Needed 500,000 times a year, this cover closes the underside of a hobby servo, supports its circuit board and anchors its flat lead. In mm from the lead's end of the base, on the centre line, it meets the middle case at Z 1.9, where the outside is 19.9 x 8.3 and the cavity 7.1 wide; the board, 6.8 wide, has its underside at Z 4.7 and passes down a 20 N push from two feet at X 4.65, each 3 long and lying 2.9 to 3.4 off the centre line, while a 6 mm motor at X 16.275 ends at Z 1.3, its tags at Z 0.9. The lead, 3.8 x 1, leaves at X 0 with its middle at Z 1.4 and will be tugged, and four screws with 1 mm shanks and 1.6 x 0.5 heads enter from below at X 1.2 and 18.8, Y ±3, and must not stand proud.

The push has to go straight from the sensor's feet into the floor. So two posts, 3 mm long and 0.6 thick at the floor, stand right under the feet: 20 N on the 2.7 mm² where they meet the board is about 7 MPa. Two narrower posts at X 11 hold the board's other end. All four run inside the middle case with 0.05 mm of play each side, so they also centre the cover across its width.

PA6 suits one shot with a 0.7 mm floor, and the core forms the inside and the lead's slot.

The slot is as deep as the lead is thick. A rib 0.3 mm high across it squeezes the lead to 0.7 mm against the middle case, which takes the tug. Counterbores 0.65 mm deep sink the screw heads 0.15 mm below the base. The far bosses are cut back to a 3.05 mm radius to clear the motor.

The model, in build123d:

```python
"""Bottom cover."""

from collections import namedtuple
from math import radians, tan
from build123d import *

LENGTH = 20.1  # at the tabs, where the draft is widest
WIDTH = 8.5
MIDDLE_X = 10
DRAFT = 0.5  # degrees
OUTPUT_X = 4.65
TAB_Z = 14.5
WALL = 0.6
FLOOR = 0.7
LOW_SEAM = 1.9
DECK_Z, DECK = 12.1, 0.8
LAP_PLAY = 0.05
BLEND, ROOT_BLEND = 0.4, 0.2  # inside corners
CORNER_X, CORNER_Y, CORNER_HOLE = 8.8, 3, 1.15
COVER_BOSS = 1.3
SCREW_SEAT_Z = 0.65
COUNTERBORE = 1.7
NEAR_SCREWS, FAR_SCREWS = ([(MIDDLE_X + end * CORNER_X, side * CORNER_Y) for side in (-1, 1)] for end in (-1, 1))
SCREWS = NEAR_SCREWS + FAR_SCREWS
LOBE_CENTRES = 4.4
Stage = namedtuple("Stage", "module pinion wheel shift face centres gates")  # shift: modules, out on the pinion; the wheel is shifted in to suit the centres
STAGES = [
    Stage(0.15, 11, 32, 0.25, 0.8, 3.225, 3),
    Stage(0.15, 11, 42, 0.25, 0.7, 3.975, 3),
    Stage(0.2, 11, 33, 0.25, 1.2, LOBE_CENTRES, 3),
    Stage(0.25, 9, 26, 0.3, 2, LOBE_CENTRES, 4),  # with four gates the fronts meet amid the pinion's teeth, off their roots
    Stage(0.3, 8, 21, 0.25, 3, LOBE_CENTRES, 1),  # one gate, on the side of the working teeth and the socket's flat
]
TOP_PLAY = 0.1
MAIN_PIN_X = OUTPUT_X + LOBE_CENTRES
SMALL_PIN_X = MAIN_PIN_X + STAGES[1].centres
MOTOR_BACK_OFF = 0.025  # room in the first mesh for the pinion, which grows as it is pressed on, and for the can's play in its seat
MOTOR_X = SMALL_PIN_X + STAGES[0].centres + MOTOR_BACK_OFF
SEAT_Z = DECK_Z - DECK
MOTOR_D = 6
MOTOR_LONG = 10
MOTOR_BACK_Z = SEAT_Z - MOTOR_LONG
POT_HIGH = 2.8
POT_STAND = 3
POT_FOOT = 3
BOARD_WIDE = 6.8
BOARD_THICK = 0.8
BOARD_Z = SEAT_Z - POT_HIGH - POT_STAND - BOARD_THICK
LEDGE_X = 11
LEDGE_WIDE = 0.7
POST_Y = 2.9
LEAD_WIDE = 3.8
LEAD_THICK = 1
LEAD_Z = 1.4
PINCH, PINCH_X, PINCH_WIDE = 0.3, 0.38, 0.45  # strain relief: a rib in the slot squeezes the lead against the middle case
UP = (Align.CENTER, Align.CENTER, Align.MIN)


def lean(z):
    """How far the draft has brought the outside in at height z."""
    return abs(z - TAB_Z) * tan(radians(DRAFT))


def case_outline(z):
    with BuildSketch(Plane.XY.offset(z)) as outline:
        with Locations((MIDDLE_X, 0)):
            Rectangle(LENGTH - 2 * lean(z), WIDTH - 2 * lean(z))
    return outline.sketch


def room_outline(z, boss, inset=WALL):
    """The inside of the case at height z, less a boss of that radius in each corner."""
    with BuildSketch(Plane.XY.offset(z)) as outline:
        with Locations((MIDDLE_X, 0)):
            Rectangle(LENGTH - 2 * (lean(z) + inset), WIDTH - 2 * (lean(z) + inset))
        with Locations(*SCREWS):
            Circle(boss, mode=Mode.SUBTRACT)
        fillet(outline.vertices(), BLEND)
    return outline.sketch


def drafted(outline, to_z, angle=DRAFT, blend=0):
    """A prism from the outline to the height to_z, narrowing on the way; blend rounds its far edge."""
    z = outline.center().Z
    way = Plane((0, 0, z), z_dir=(0, 0, to_z - z))
    with BuildPart(mode=Mode.PRIVATE) as prism:
        extrude(outline, amount=to_z - z, dir=(0, 0, 1))
        draft(prism.faces() - prism.faces().filter_by(Plane.XY), way, angle)
        if blend:
            fillet(prism.faces().sort_by(Axis(way.origin, way.z_dir))[-1].edges(), blend)
    return prism.part


def pinch_rib(floor):
    """The strain relief's section, standing on the slot's floor."""
    with BuildSketch(Plane.XZ) as rib, Locations((PINCH_X, floor)):
        Trapezoid(PINCH_WIDE, PINCH, 75, align=(Align.CENTER, Align.MIN))
    return rib.sketch


with BuildPart() as cover:
    extrude(case_outline(LOW_SEAM), amount=-LOW_SEAM, taper=DRAFT)
    add(drafted(room_outline(LOW_SEAM, COVER_BOSS), FLOOR, blend=ROOT_BLEND), mode=Mode.SUBTRACT)
    with BuildSketch(Plane.YZ), Locations((0, LEAD_Z - LEAD_THICK / 2)):  # the lead's slot
        RectangleRounded(LEAD_WIDE, 2 * LEAD_THICK, LEAD_THICK / 2, align=(Align.CENTER, Align.MIN))
    extrude(amount=MIDDLE_X - CORNER_X + COVER_BOSS, both=True, mode=Mode.SUBTRACT)
    extrude(pinch_rib(LEAD_Z - LEAD_THICK / 2), amount=LEAD_WIDE / 2, both=True)

    for top, outer in ((LOW_SEAM, WIDTH / 2 - WALL), (BOARD_Z, BOARD_WIDE / 2 + 2 * LAP_PLAY)):  # posts carry the board, back the potentiometer, and centre the cover in the middle case
        with BuildSketch(Plane.XY.offset(FLOOR)):
            for x, wide in ((OUTPUT_X, POT_FOOT), (LEDGE_X, LEDGE_WIDE)):
                with Locations((x, 0)), GridLocations(0, POST_Y + outer, 1, 2):
                    Rectangle(wide, outer - POST_Y)
        extrude(amount=top - FLOOR, taper=DRAFT)
    with Locations((MOTOR_X, 0, MOTOR_BACK_Z - TOP_PLAY)):  # the far bosses are stepped round the motor's back
        Cylinder(MOTOR_D / 2 + LAP_PLAY, LOW_SEAM, align=UP, mode=Mode.SUBTRACT)

    with Locations(*SCREWS):
        Hole(CORNER_HOLE / 2)
        Cylinder(COUNTERBORE / 2, SCREW_SEAT_Z, align=UP, mode=Mode.SUBTRACT)

result = cover.part
```
